A barbell on a gym machine parks by hooks, and its safety stops hold by latches; both drop a 25 mm pin into this piece, one piece on each side, 600 a year. It lies against the side face of a 50 mm deep upright, which has 11 mm holes on its centre line at 520, 1020, 1520 and 2020 mm up. The pins swing on 195 mm arms, 24 mm apart, from pivots 180 mm (hook) and 255 mm (latch) behind that centre line; the outer arm of each pair passes behind the upright, 5 mm beyond the plane of that side face. Resting places are needed from 500 to 1900 mm up, no more than 225 mm apart, and a lift of 40 mm must free a pin. At rest, each side brings up to 1.5 kN down, and the latch also pulls 2.7 kN to the rear. A hook's pin rising from below must be turned aside, not caught; it never comes down as far as the lowest resting place, which serves the latch alone.

Eight notches at 200 mm cover the range; seven would stand 233 mm apart. All of them come in one laser cut from 10 mm S355 plate, which leaves 9 and 5 mm to the arms. Powder coating finishes it.

Each notch has a 28 mm radius, and its tooth turns up 35 mm from the notch floor, so the pin is trapped until it is lifted. The tooth is 42 mm wide at the level of the floor, and the latch's pull bends it to only about 15 MPa there.

The underside slopes at 44 degrees. If it ran straight into the spine, a rising hook pin would meet it about 6 degrees off square and could jam by friction. A 120 mm radius at the root keeps that angle to 17 degrees or more, and the pin slides out. Four 11 mm holes match the upright.

The model, in CadQuery:

```python
"""Rack."""

import cadquery as cq

TUBE_D = 50
HEAVY = 10
HOLE_M10 = 11
RACK_FRONT, RACK_FOOT, RACK_TOP, RACK_STEP = -20, 380, 2100, 10
SPINE, NOTCH_R, TIP_R, KNEE, TOOTH_R = 43, 28, 7, 48, 25
ROOT, ROOT_R = 120, 120  # a tooth's hollow underside turns a rising hook out
NOTCH_V, TOOTH_V = SPINE + NOTCH_R, SPINE + 2 * NOTCH_R + 2 * TIP_R
NOTCH_PITCH = 200
NOTCHES = [500 + NOTCH_PITCH * k for k in range(8)]
RACK_BOLTS = [520 + 500 * k for k in range(4)]

profile = cq.Workplane("YZ").moveTo(RACK_FRONT, RACK_FOOT)
for s in NOTCHES:
    root = (SPINE + TOOTH_R, RACK_FOOT) if s == NOTCHES[0] else (SPINE, s - ROOT)
    profile = (
        profile.lineTo(*root)
        .lineTo(TOOTH_V, s - KNEE)
        .lineTo(TOOTH_V, s)
        .threePointArc((TOOTH_V - TIP_R, s + TIP_R), (TOOTH_V - 2 * TIP_R, s))
        .threePointArc((NOTCH_V, s - NOTCH_R), (SPINE, s))
    )

rack = (
    profile.lineTo(SPINE, RACK_TOP - RACK_STEP)
    .lineTo(TUBE_D / 2, RACK_TOP - RACK_STEP)
    .lineTo(TUBE_D / 2, RACK_TOP)
    .lineTo(RACK_FRONT, RACK_TOP)
    .close()
    .pushPoints([(0, s) for s in RACK_BOLTS])
    .circle(HOLE_M10 / 2)
    .extrude(HEAVY / 2, both=True)
)

roots = [(SPINE, s - ROOT) for s in NOTCHES[1:]]
knees = [(SPINE + TOOTH_R, RACK_FOOT)] + [(TOOTH_V, s - KNEE) for s in NOTCHES]
for corners, radius in ((roots, ROOT_R), (knees, TOOTH_R)):
    rack = (
        rack.edges("|X")
        .filter(lambda e: (round(e.Center().y, 3), round(e.Center().z, 3)) in corners)
        .fillet(radius)
    )

result = rack
```
